- Handrail beside the steps on a toy excavator's right side.
- It fixes into two vertical holes, 2.4 mm across, in panels 1.6 mm thick. Datum: the upper hole, at the panel's top face. The lower hole is 38.5 mm forward and 22 mm down, in the same fore-and-aft plane.
- Between them the body steps down, with its top edge 14.5 mm forward of the datum. A toy figure's hand should pass between edge and rail.
- It may rise 40 mm above the datum.
- Children will lift the 0.5 kg toy by it (4.9 N), and parcels will crush it. It must spring back and leave no sharp stump.
- Fitted by hand from outside, with no access behind the panels.
- 100,000 a year.

A rail that gets crushed in the post should bend, so I choose soft TPU. All its bends lie in one plane, which lets a simple two-part mould form it, split along the middle.

The rod is 2.4 mm thick. From the upper hole it rises about 29 mm, slopes forward and down, then drops straight into the lower hole. Over the step's edge its middle line passes about 20 mm up, which leaves room for a figure's hand. Bends have a 4 mm radius.

Each end is its own fastener. The peg passes the panel and ends in a cone that starts 3.2 mm wide, so it squeezes through the 2.4 mm hole and spreads behind. A 3.2 mm collar stops it on the outside. No glue or access from inside is needed.

Lifted by one leg, the rod carries 4.9 / 4.5 mm² = 1.1 MPa. How hard the barbs hold is still to be tested.

The part in CadQuery (millimetres):

```python
"""Step rail, drawn from the side: x to the rear, y up. The datum, the upper hole at the panel's top face, is at (11.5, 88)."""

import math
import cadquery as cq


def polar(at, length, angle):
    return at[0] + length * math.cos(math.radians(angle)), at[1] + length * math.sin(math.radians(angle))


WALL = 1.6
BARB = 0.4
BODY_TOP = 88
LOCKER_Z = 66
RAIL_D = 2.4
STEP_RAIL = [(11.5, BODY_TOP), (11.5, 120.5), (-27, 87), (-27, LOCKER_Z)]


def heading(a, b):
    return math.degrees(math.atan2(b[1] - a[1], b[0] - a[0]))


def barb(at, along, d):
    """A cone on a soft peg's end, pushed through its hole."""
    return cq.Solid.makeCone(d / 2 + BARB, d / 2 - 0.2, 1.8, cq.Vector(*at, 0), cq.Vector(*along, 0))


points = STEP_RAIL
radius = 4

(x0, y0), upper, lower, (x1, y1) = points
neck = WALL + 0.1

# Distance from each corner to the ends of its bend
slope = heading(lower, upper)
upper_bend = radius * math.tan(math.radians((90 + slope) / 2))
lower_bend = radius * math.tan(math.radians((90 - slope) / 2))

path = (
    cq.Workplane("XY")
    .moveTo(x0, y0 - neck)
    .lineTo(upper[0], upper[1] - upper_bend)
    .tangentArcPoint(polar(upper, upper_bend, slope + 180), relative=False)
    .lineTo(*polar(lower, lower_bend, slope))
    .tangentArcPoint((lower[0], lower[1] - lower_bend), relative=False)
    .lineTo(x1, y1 - neck)
)
rail = cq.Workplane("XZ", origin=(x0, y0 - neck, 0)).circle(RAIL_D / 2).sweep(path)

for x, y in (points[0], points[-1]):
    collar = cq.Workplane("XZ", origin=(x, y, 0)).circle((RAIL_D + 0.8) / 2).extrude(-0.8)
    rail = rail.union(collar).union(barb((x, y - neck), (0, -1), RAIL_D))

result = rail
```
